- Seals the gap between a monitor's front bezel and its touch sensor, so that spills and dust stay out.
- All parts share one centre.
- Bezel: flat inner face round a window of 272.5 x 340 mm.
- Touch sensor: glass with a pressure-sensitive film, 293 x 356 mm, 1.9 mm behind the bezel.
- Nothing may press on the picture area, 270.3 x 337.9 mm, or it reads as a touch. Keep 2.5 mm away.
- Four screws pull the bezel down; keep the total squeeze under 150 N so that its front doesn't bow.
- Stays squeezed for years, indoors, with cleaning agents.
- It must hold its place while the bezel lies face down for assembly.
- 20,000 a year.

Water must not soak through, so the frame is closed-cell EPDM sponge. It is 3 mm thick and squeezed to 1.9 mm, or 37%, which leaves it pressing even where bezel and glass aren't quite parallel.

Its opening is 276.5 x 344 mm, 3 mm outside the picture on every side and 2 mm back from the window's edge. The web is 5 mm wide, so the outside is 286.5 x 354 mm and stays on the glass.

The width follows from the squeeze. The frame covers 6,300 mm², and at about 20 kPa that is 126 N. A 7 mm web would need about 180 N and overhang the glass.

It is cut in one piece on a steel-rule die, so no corner joint can leak. One adhesive face sticks it to the bezel.

The model, in CadQuery:

```python
"""Foam frame. Closed-cell EPDM sponge, 20 kPa as squeezed: it keeps spills out. Four screws draw the bezel down on it."""

import cadquery as cq

WINDOW_L, WINDOW_W = 272.5, 340
FOAM_T = 3
FOAM_IN = 2
FOAM_WEB = 5
t = FOAM_T

frame = (
    cq.Workplane("XY")
    .rect(WINDOW_L + 2 * (FOAM_IN + FOAM_WEB), WINDOW_W + 2 * (FOAM_IN + FOAM_WEB))
    .extrude(t)
    .edges("|Z")
    .fillet(2)
)
opening = (
    cq.Workplane("XY")
    .rect(WINDOW_L + 2 * FOAM_IN, WINDOW_W + 2 * FOAM_IN)
    .extrude(t)
    .edges("|Z")
    .fillet(1)
)

result = frame.cut(opening)
```
